The head joins a pipe robot's arm to its air motor, and carries the camera and lamps. Distances run forward from its rear face.

- Arm flange: 44.9 mm, enters to 11 mm. Four blind pockets, 4.1 mm wide, lie at 4 mm, every 90 degrees. O-ring 45 x 1.5.
- Motor nose: M38 x 1 thread from 16 to 22 mm; its O-ring at 25 to 27 mm needs a 38.6 mm bore; a 40 mm body begins at 30 mm. Small holes at 28.8 mm blow out exhaust air, which should keep the windows clean.
- One camera and four lamps, 4.9 mm across and 13 mm long, look forward and are glued in, which also seals their holes. Their 0.8 mm leads run back into the flange, which must stay dry.

Everything passes a 60 mm circle. Side load: 75 N, 92 mm ahead. Sewage and grit. 120 a year.

Nearly every interface is round and on one axis, so the head is turned from 316, then drilled. It is 54 mm across and 35 mm long, with a cone at the front that lets it slide past edges.

Camera and lamps have to fit between the thread, at 19 mm radius, and the outside, at 27 mm. On a 23.4 mm radius, 5 mm holes leave 1.9 mm inside and, up to the front cone, 1.1 mm outside. Behind them I turn a 50 mm room for the leads. It opens the back of each hole but leaves a narrow ledge, on which the camera or lamp stands.

The windows sit at 28 mm. A groove there, 42.8 mm in diameter, collects the nose's air and breaks into each hole, so air sweeps every window. The camera and lamps reach a radius of 25.85 mm there. A cone that starts at 26 mm has already come in to 25.67 mm, so their rims would stand 0.2 mm proud and catch on edges. The cone therefore starts at 27 mm, which leaves a radius of 26.25 mm at the windows and keeps the rims 0.4 mm inside it.

Four M4 set screws, tapped in the head, enter the flange's blind pockets. They lie behind the O-ring groove at 7.5 mm, so no screw hole leads into the dry side. The flange's fit, 9.6 mm long between the chamfers, takes the side load's moment of 75 × 88 = 6.6 N m.

The model, in FreeCAD:

```python
"""Head."""

import FreeCAD as App
import Part
from FreeCAD import Vector
from math import cos, radians, sin, tan

DOWN = Vector(0, 0, -1)


def polar(r, angle, z=0):
    return Vector(r * cos(radians(angle)), r * sin(radians(angle)), z)


def drill(at, along, d, depth, tap=0, tap_depth=0, end="point"):
    tool = Part.makeCylinder(d / 2, depth, at, along)
    if end == "point":
        tip = d / 2 / tan(radians(59))
        tool = tool.fuse(Part.makeCone(d / 2, 0, tip, at + along * depth, along))
    if tap:
        tool = tool.fuse(Part.makeCylinder(tap / 2, tap_depth, at, along))
    return tool


def radial(r, z, angles, *sizes, **more):
    """Holes that point at the axis from radius r."""
    return [drill(polar(r, a, z), polar(-1, a), *sizes, **more) for a in angles]


def axial(r, z, angles, along, *sizes, **more):
    """Holes on a pitch circle."""
    return [drill(polar(r, a, z), along, *sizes, **more) for a in angles]


def groove(d, floor, z, width):
    return [(d, z), (floor, z), (floor, z + width), (d, z + width)]


ARM_RING_D = 54
HEAD_BORE = 45
HEAD_SCREWS = (0, 90, 180, 270)
HEAD_SCREW_Z = 4
EYE_R, EYE_L, WINDOW_Z, CAMERA_AT, LAMPS_AT = 23.4, 13, 28, 0, (35, 145, 215, 325)
HEAD_SEAL, LEAD_ROOM = 7.5, (50, 10.5)            # the room's bore and start
# The cone starts late enough to keep the rims of camera and lamps inside it
OUTSIDE = [(ARM_RING_D, 0, 0.4), (ARM_RING_D, 27), (42, 35)]
INSIDE = [
    (HEAD_BORE, 0, 0.6),
    *groove(HEAD_BORE, 47.4, HEAD_SEAL, 2),
    *groove(HEAD_BORE, *LEAD_ROOM, 16 - LEAD_ROOM[1])[:3],
    (38, 16, 0.4), (38, 23.5), (38.6, 23.5), (38.6, WINDOW_Z - 0.6),
    (40.1, WINDOW_Z),
    *groove(40.1, 42.8, WINDOW_Z, 1.5)[1:],
    (40.1, 35, 0.4),
]


def half_section(outside, inside):
    """The section from (diameter, z, chamfer) corners, with their chamfers drawn."""
    corners = outside + inside[::-1]
    loop = [Vector(p[0] / 2, 0, p[1]) for p in corners]
    points = []
    for k, corner in enumerate(loop):
        if len(corners[k]) > 2:
            size = corners[k][2]
            for other in (loop[k - 1], loop[(k + 1) % len(loop)]):
                points.append(corner + (other - corner).normalize() * size)
        else:
            points.append(corner)
    return Part.Face(Part.makePolygon(points + points[:1]))


head = half_section(OUTSIDE, INSIDE).revolve(Vector(0, 0, 0), Vector(0, 0, 1), 360)
eyes = axial(EYE_R, 35, (CAMERA_AT, *LAMPS_AT), DOWN, 5, 35 - WINDOW_Z + EYE_L, end="flat")
screws = radial(ARM_RING_D / 2, HEAD_SCREW_Z, HEAD_SCREWS, 3.3, 7, 4, 6.5)

result = head.cut(eyes + screws).removeSplitter()
Part.show(result)
```
